A signal lead leaves an encoder cover at 45° through a hood. This part seals the lead and the hood's mouth. Origin where the lead's axis meets the inner face of a screwed plate; z runs in along the lead, x across, y up the slope.

- Lead: 6.5 mm jacket.
- Passage: 15.2 wide at the gasket, with roof corners rounded by 1.5. Sides and roof lean in by 1° from there, so the roof lies on y = 4.8 + 0.97z.
- Below, a flat gasket lies on y = −6.4 − z, from y = −6.9 down to y = −8.5; it must be pressed on as well.
- Two ribs at x = ±4.2, 1.2 thick, give support at z = 5.
- A hexagon ferrule on the lead, 8 across flats, stands 0.7 in from the plate.
- IP65, at about 110 °C.
- 100,000 a year.

Three leak paths meet here: round the lead, round the passage, and along the gasket. One soft block that is slightly too large closes them all. Silicone keeps its spring at 110 °C, and compression moulding suits the thick, simple shape.

The block fills the passage from plate to ribs, except at the top: its roof ends at z = 3.6, where a face square to the roof cuts off the rear corner. The ribs bear on it up to y = 7.3. It stands 0.3 mm proud at the plate and 0.3 at sides, roof and foot, so tightening the plate squeezes it against every wall. Its roof slopes at 44° to the lead and its foot at 45°, as the passage does, and the foot bears flat on the gasket.

The bore is 6 mm on a 6.5 mm jacket, which stretches the rubber by 8% and grips all round.

A hexagon recess, 1 mm deep when free, takes the ferrule's end. Squeezed by 0.3 it is 0.7 deep, so the rubber backs the ferrule without being torn by it.

The part in build123d (millimetres):

```python
"""Encoder grommet. Closes the hood's sloping mouth between the lead plate and the stop ribs, and its foot presses on the gasket; z runs in along the lead"""

from math import radians, tan
from build123d import *

FRAME = 60
FLANGE_T = 6.5
DRAFT = 1
HOUSING_L = 48
LOBE = 20
BRACKET_T = 4
BODY_L = 79.5
COVER_WALL = 2
HOOD_W = 26
HOOD_TOP = 40.5
HOOD_FOOT = 30.5
HOOD_SLOPE = 45
HOOD_EXIT_Y = 35
PLATE_T = 3
HOOD_ROOM_W = 15.2
PLATE_LIP = 1.2
COVER_GASKET_GAP = 0.8
GROMMET_T = 5
GROMMET_GRIP = 0.3
GROMMET_BORE = 6
CLAMP_W = 2.5
CLAMP_AF = 8
HALF = FRAME / 2
BRACKET_Z = FLANGE_T + HOUSING_L
BASE_Z = BRACKET_Z + BRACKET_T
COVER_Z = BASE_Z + COVER_GASKET_GAP
COVER_L = BODY_L - COVER_Z
HOOD_EXIT = Location((0, HOOD_EXIT_Y, (HOOD_EXIT_Y - HOOD_FOOT) / tan(radians(HOOD_SLOPE))), (90 - HOOD_SLOPE, 0, 0))  # z points in along the lead


def outline(corners, plane=Plane.XY):
    """A face through corners (u, v), or (u, v, radius) where one is rounded."""
    with BuildSketch(plane) as sketch:
        with BuildLine():
            Polyline(*[c[:2] for c in corners], close=True)
        make_face()
        for u, v, radius in (c for c in corners if len(c) == 3):
            fillet(sketch.vertices().sort_by_distance((u, v, 0))[0], radius)
    return sketch.sketch


def hexagon(across_flats, z=0):
    with BuildSketch(Plane.XY.offset(z)) as sketch:
        RegularPolygon(across_flats / 2, 6, major_radius=False)
    return sketch.sketch


def drafted(section, height, angle):
    """A level section drawn up (or down) by height; its sides lean in by angle, or out if that is negative."""
    with BuildPart() as prisms:
        for foot in section.faces():
            with BuildPart() as prism:
                extrude(foot, height, dir=(0, 0, 1))
                sides = prism.faces().filter_by(lambda face: abs(face.normal_at().Z) < 0.5)
                draft(sides, Plane(foot.center(), z_dir=(0, 0, height)), angle)
    return prisms.part


def hood_room(grow=0):
    """The passage through the hood, between the cheeks that take the lead plate's screws."""
    side, top = HOOD_ROOM_W / 2 + grow, HOOD_TOP - COVER_WALL + grow
    return [(-side, LOBE), (side, LOBE), (side, top, 1.5), (-side, top, 1.5)]


with BuildPart() as tunnel:
    add(drafted(outline(hood_room(GROMMET_GRIP), Plane.XY.offset(-GROMMET_GRIP)), COVER_L / 1.5, DRAFT))
low = (HOOD_EXIT.inverse() * Pos(0, HALF - COVER_WALL, 0)).position.Y
with BuildPart() as grommet:
    with Locations((0, low, -GROMMET_GRIP)):
        Box(HOOD_W, HOOD_W, GROMMET_T + GROMMET_GRIP, align=(Align.CENTER, Align.MIN, Align.MIN))
    add(HOOD_EXIT.inverse() * tunnel.part, mode=Mode.INTERSECT)
    extrude(hexagon(CLAMP_AF, PLATE_LIP - PLATE_T), CLAMP_W, mode=Mode.SUBTRACT)
    Hole(GROMMET_BORE / 2)

result = grommet.part
```
